A folding propeller on our drone has two blades, each turning on its own pin between two plates. The lower plate sits on the motor. Please design the upper one: four a craft, so 200 a year.

Work from the shaft's axis and the plate's underside. The pins are 5.97 mm in diameter and stand 26.5 mm to each side. They end 4 mm above the underside, and an M4 button-head screw goes into each. Four M3 countersunk screws, evenly spaced on a 21 mm circle and at 45 degrees to the line through the pins, come down through the plate and through 6 mm spacer posts to the motor. Under the plate, round each pin, a disc spring of 12.5 mm outside diameter pushes up with 145 N.

At 4,200 rpm each blade pulls outward with about 0.8 kN, half of it on this plate. Balance matters, and so does rain.

Half of the blade's pull, 0.4 kN, reaches this plate at each pin. At 4 mm thick, with ends 20 mm across, the section beside the 6 mm hole is 14 × 4 mm and sees about 7 MPa. Strength is ample. The thickness is there to keep the pin square and to hold the countersinks, which leave over 2 mm of metal under the screw heads.

The pin holes are reamed to 6 mm, so both pins share their load with the lower plate and don't rattle. The pins end flush with the top, where the heads of their screws keep the plate down against the springs.

The outline is a 30 mm middle and two round ends, joined by hollow curves of 20 mm radius. It is the same on both sides of the shaft, for balance. A 10 mm hole goes through the centre.

I mill it from 7075-T6 in one set-up from the countersunk side, so all holes keep their spacing, and anodise it against rain.

CAD program (OpenSCAD, mm):

```openscad
// Hub cap.

$fn = 96;

CORNERS = [45, 135, 225, 315];
SHAFT_D = 10;
HUB_PCD = 21;
HUB_SINK = 6.72;
PIVOT_R = 26.5;
HUB_TOP_T = 4;
HUB_BOSS_D = 30;
HUB_END_D = 20;
HUB_WAIST = 12;
PIVOT_BORE = 6;
SCREW_D = 3.2;
eps = 0.01;

module hub_plan() {
    offset(r = -HUB_END_D) offset(delta = HUB_END_D) {
        circle(d = HUB_BOSS_D);
        square([2 * PIVOT_R, HUB_WAIST], center = true);
        for (x = [-PIVOT_R, PIVOT_R])
            translate([x, 0]) circle(d = HUB_END_D);
    }
}

module bore(d) {
    translate([0, 0, -eps]) cylinder(d = d, h = HUB_TOP_T + 2 * eps);
}

// 90 degree countersink, open at the top face
module countersunk_hole() {
    depth = (HUB_SINK - SCREW_D) / 2;
    bore(SCREW_D);
    translate([0, 0, HUB_TOP_T - depth])
        cylinder(r1 = SCREW_D / 2, r2 = HUB_SINK / 2 + eps, h = depth + eps);
}

difference() {
    linear_extrude(HUB_TOP_T) hub_plan();
    bore(SHAFT_D);
    for (a = CORNERS)
        rotate([0, 0, a]) translate([HUB_PCD / 2, 0, 0]) countersunk_hole();
    for (x = [-PIVOT_R, PIVOT_R])
        translate([x, 0, 0]) bore(PIVOT_BORE);
}
```
